A steering servo swings an arm that pushes two tie rods. The arm has a journal on top, and this part steadies it. The origin is the servo's axis, with x toward the tie rods' balls.

- Holds a flanged plastic bush: 10 mm outside, 8 mm bore, 4.5 mm sleeve, 15 mm flange, 1 mm thick. The flange faces down to the arm.
- Stands on two 10 mm high spacers over 5.5 mm holes in the frame, at (−7, ±24) mm.
- The arm's upper face lies 1.5 mm under the spacers' tops.
- Two rod-end heads, 16 mm across, swing at this part's own height on a 25.6 mm radius, up to 51° to either side of x.
- The journal pushes sideways with up to 270 N.
- Outdoors, splashed. Two a year.

The load lies in the plane of the two fixings, so a flat plate is enough: 4 mm of 6061-T6, laser-cut, with the bush's seat reamed to 10 mm. The sleeve then stands 0.5 mm out at the top, and the flange leaves 0.5 mm to the arm below. A chamfer on the underside leads the bush in.

The rod ends decide the outline. It is 60 mm wide at the bolts but tapers to a short nose only 10 mm ahead of the axis. At full swing the nearest rod end passes the slanted edge with nearly 4 mm to spare, and at least 5 mm of metal stays round the bush.

Across the bush's whole 5.5 mm length, 270 N presses with 270 / (8 × 5.5) = 6 MPa. The bolt holes are 5.5 mm for M5. That play lets the bridge settle on the journal before the bolts are tightened, so bush and servo line up without a dowel.

CAD program (build123d, mm):

```python
"""Pitman bridge."""

from functools import cache
from build123d import *

BUSHES = {"pivot": (5, 7, 5, 11), "pitman": (8, 10, 5.5, 15)}  # flanged plain bushes: bore, outside, length and flange
BRIDGE_T = 4
BRIDGE_BOLTS = [(-7, -24), (-7, 24)]
CLEAR = {2: 2.4, 2.5: 2.9, 3: 3.4, 4: 4.5, 5: 5.5}
LEAD_IN = 0.5  # at the mouth of a seat
X, Y, Z = Vector(1, 0, 0), Vector(0, 1, 0), Vector(0, 0, 1)
FROM_TOP = (Align.CENTER, Align.CENTER, Align.MAX)


def on(point, out=Z, x=None):
    """A place at point, whose z axis looks along out."""
    return Plane(origin=point, z_dir=out, x_dir=x if x is not None else (Y if abs(Vector(out).X) > 0.9 else X)).location


def both_sides(half):
    """An outline that is symmetric about the x axis, from its upper half."""
    return [*half, *[(x, -y) for x, y in reversed(half) if y]]


def outline(points, radius=0, plane=Plane.XY):
    """A polygon, with its corners rounded."""
    with BuildSketch(plane) as sketch:
        with BuildLine():
            Polyline(*points, close=True)
        make_face()
        if radius:
            fillet(sketch.vertices(), radius)
    return sketch.sketch


def bore(places, d, depth):
    with Locations(*places):
        Cylinder(d / 2, depth, align=FROM_TOP, mode=Mode.SUBTRACT)


def led_in_bore(places, d, depth):
    """A seat with a chamfer at its mouth."""
    bore(places, d, depth)
    with Locations(*places):
        Cone(d / 2, d / 2 + LEAD_IN, LEAD_IN, align=FROM_TOP, mode=Mode.SUBTRACT)


@cache
def make_pitman_bridge():
    """Holds the bush of the pitman's journal.."""
    x, y = BRIDGE_BOLTS[1]
    with BuildPart() as bridge:
        extrude(outline(both_sides([(x - 6, y + 6), (x + 5, y + 6), (10, 6)]), 4), BRIDGE_T, dir=Z)
        led_in_bore([on((0, 0, 0), -Z)], BUSHES["pitman"][1], BRIDGE_T)
        bore([(*spot, BRIDGE_T) for spot in BRIDGE_BOLTS], CLEAR[5], BRIDGE_T)
    return bridge.part


result = make_pitman_bridge()
```
